A glass mirror below the wire lets the trolley's camera see the wire's lower side. The glass, 120 x 90 x 2 mm and 54 g, needs a backing that holds it at its slope and guards its edges.

Measure from the backing's lower edge, up the slope, which is 40 degrees from level. The glass starts at that edge, centred, with its long side level. Behind the backing is a wooden wedge that supports it from 1 to 43 mm up the slope. The wedge is 120 mm long and centred 4.5 mm off the glass's middle. The glass's face must lie 6 mm off the wedge.

It travels in a truck, and gets rain and the odd knock. We build 10 a year.

With 2 mm of glass and 6 mm in all, the backing is 4 mm thick. Plywood glues well to both the wooden wedge and the glass, and is laser cut to shape, then painted against damp.

It is 125 mm long, so 2.5 mm stands out past each end of the glass, and 102 mm up the slope, 12 mm past its top edge. That upper edge is the one that meets hands and branches, so it gets the widest margin and corners of 9 mm radius. The lower corners are only 2 mm, because the glass comes right down to that edge.

Above the wedge 59 mm stand free. The glass's 0.5 N hardly counts there, but a knock does. A hand that pushes the upper edge with 50 N bends the board at the wedge with 50 x 59 = 2950 N mm. Its section modulus is 125 x 4² / 6 = 333 mm³, so the stress is 9 N/mm². Cut with its face grain up the slope, plywood bears 30 or more, so no rib is needed. The glue covers all but the last 2 mm of the wedge's length, and no screw head lies under the glass.

The model, in build123d:

```python
"""Near board."""

from build123d import *

BOARD_T = 4
BOARD_R = 9
NEAR_BOARD = (347, 472, 102)


def outline(corners):
    """A polygon from (u, v) or (u, v, corner radius)."""
    points = [c[:2] for c in corners]
    turning = sum(a[0] * b[1] - a[1] * b[0] for a, b in zip(points, points[1:] + points[:1]))
    with BuildSketch(mode=Mode.PRIVATE) as shape:
        Polygon(*(points if turning > 0 else points[::-1]), align=None)
        for corner in corners:
            if len(corner) > 2:
                fillet(shape.vertices().sort_by_distance((*corner[:2], 0))[0], corner[2])
    return shape.sketch


def board_blank(size):
    half, wide = (size[1] - size[0]) / 2, size[2]
    return outline([(-half, 0, 2), (half, 0, 2), (half, wide, BOARD_R), (-half, wide, BOARD_R)])


with BuildPart() as board:
    extrude(board_blank(NEAR_BOARD), BOARD_T)

result = board.part
```
